Coils of a 220 V servo motor bend round the ends of a steel core, and something must carry them there and keep them at least 2 mm from the iron. Work from the core's end face and its axis. The core is a star: bore 46 mm, a ring of tips with flats at radius 23.8, and twelve teeth 5.6 wide that end at radius 33.5. Between the teeth are slot mouths 2.4 mm wide, open from radius 23.52 outward. On one of the core's two end faces, each tooth has a stud 1 mm across that stands 0.25 mm proud at radius 30.5. Coils with an opening 5.68 wide are pushed on from outside, after this piece is in place. That opening is measured inside the slot paper round the coils' sides, which parts them from the teeth and stands 2.5 mm past the core's end face. Then a ring of 66.5 bore slides over everything lengthwise; twelve grooves in its bore, 5.64 wide and out to radius 33.52, take the teeth. The winding runs at about 123 °C and is impregnated with resin. Both ends of the core need one, so 40,000 a year.

Heat, voltage and thin walls point to glass-filled PBT of V0 grade, injection-moulded. The piece repeats the star's outline, so each tooth gets a finger as wide as itself and a coil slides onto both together.

It is 2.5 mm high, which is the creepage path from end turns to core. Each finger is cored from below and keeps 1 mm walls, except for 1.8 mm at its root in the ring, so it cools fairly evenly and sinks little. The hollow also clears the stud on the tooth. The fingers stop at radius 32.9, inside the ring that slides over them at 33.25. A 0.5 mm bevel at their outer ends leads the coils on.

Twelve pegs, 2 mm long, drop into the slot mouths with 0.05 mm of play at their roots. They hold the piece square to the teeth until the coils and the resin fix it. All shapes draw along the axis, so the mould needs no slides. Straight walls would drag and scuff on their way out of it, so the bore, the fingers' outsides and the pegs have 0.5° of draft, with the plastic thinning away from the plane of the core's end face, where the mould parts; that takes only about 0.02 mm off each side. The hollows have 1°.

The part in build123d (millimetres):

```python
"""End insulator. A cored finger on the end of each tooth carries the end turns; pegs in the slots' mouths locate it."""

from math import radians, tan
from build123d import *

LEAD_IN = 0.5
STATOR_BORE = 46
TEETH = 12
TOOTH_W = 5.6
TIP_AT = 23.8
SLOT_MOUTH = 2.4
BRIDGE = 0.52
SHEET_CORNER = 0.25
INSULATOR_H, INSULATOR_WALL, INSULATOR_END, INSULATOR_PEG = 2.5, 1, 32.9, 2     # its height is the creepage from the end turns to the core
PLASTIC_PLAY, PLASTIC_DRAFT = 0.05, 1
SIDE_DRAFT = 0.5                # on the bore, the fingers' outsides and the pegs


def slope(height, angle):
    return height * tan(radians(angle))


HALF_SLOT = 180 / TEETH


def turned(points):
    """A solid of revolution about z, from (diameter, z) corners."""
    with BuildPart(mode=Mode.PRIVATE) as body:
        with BuildSketch(Plane.XZ):
            Polygon(*[(d / 2, z) for d, z in points], align=None)
        revolve(axis=Axis.Z)
    return body.part


def tapered(d, z0, z1, draft):
    """A boss or core of diameter d at z0, which narrows toward z1."""
    return turned([(0, z0), (d, z0), (d - 2 * slope(abs(z1 - z0), draft), z1), (0, z1)])


MOUTH_AT = STATOR_BORE / 2 + BRIDGE


def star(end):
    """Twelve teeth on the ring of their tips, its bore not yet cut."""
    with BuildSketch(mode=Mode.PRIVATE) as outline:
        RegularPolygon(TIP_AT, TEETH, major_radius=False, rotation=HALF_SLOT)
        with PolarLocations(end / 2, TEETH):
            RectangleRounded(end, TOOTH_W, SHEET_CORNER)
    return outline.sketch


with BuildPart() as insulator:
    extrude(star(INSULATOR_END), INSULATOR_H, dir=(0, 0, 1))
    # the mould parts at z = 0, and the plastic thins away from there
    draft(insulator.faces().filter_by(Plane.XY, reverse=True), Plane.XY, SIDE_DRAFT)
    add(tapered(STATOR_BORE + 2 * slope(INSULATOR_H, SIDE_DRAFT), INSULATOR_H, 0, SIDE_DRAFT), mode=Mode.SUBTRACT)
    with BuildSketch():
        with PolarLocations((TIP_AT + INSULATOR_END) / 2, TEETH):
            RectangleRounded(INSULATOR_END - TIP_AT - 2 * INSULATOR_WALL, TOOTH_W - 2 * INSULATOR_WALL, 0.6)
    extrude(amount=INSULATOR_H - INSULATOR_WALL, taper=PLASTIC_DRAFT, mode=Mode.SUBTRACT)
    # a lead-in for the coils
    add(tapered(2 * (INSULATOR_END + INSULATOR_H - LEAD_IN), 0, INSULATOR_H + 1, 45), mode=Mode.INTERSECT)
    with BuildSketch():
        with PolarLocations(MOUTH_AT + SLOT_MOUTH / 2, TEETH, HALF_SLOT):
            RectangleRounded(SLOT_MOUTH - PLASTIC_PLAY, SLOT_MOUTH - PLASTIC_PLAY, SHEET_CORNER)
        RegularPolygon(TIP_AT, TEETH, major_radius=False, rotation=HALF_SLOT, mode=Mode.INTERSECT)
    extrude(amount=-INSULATOR_PEG, taper=SIDE_DRAFT)

result = insulator.part
```
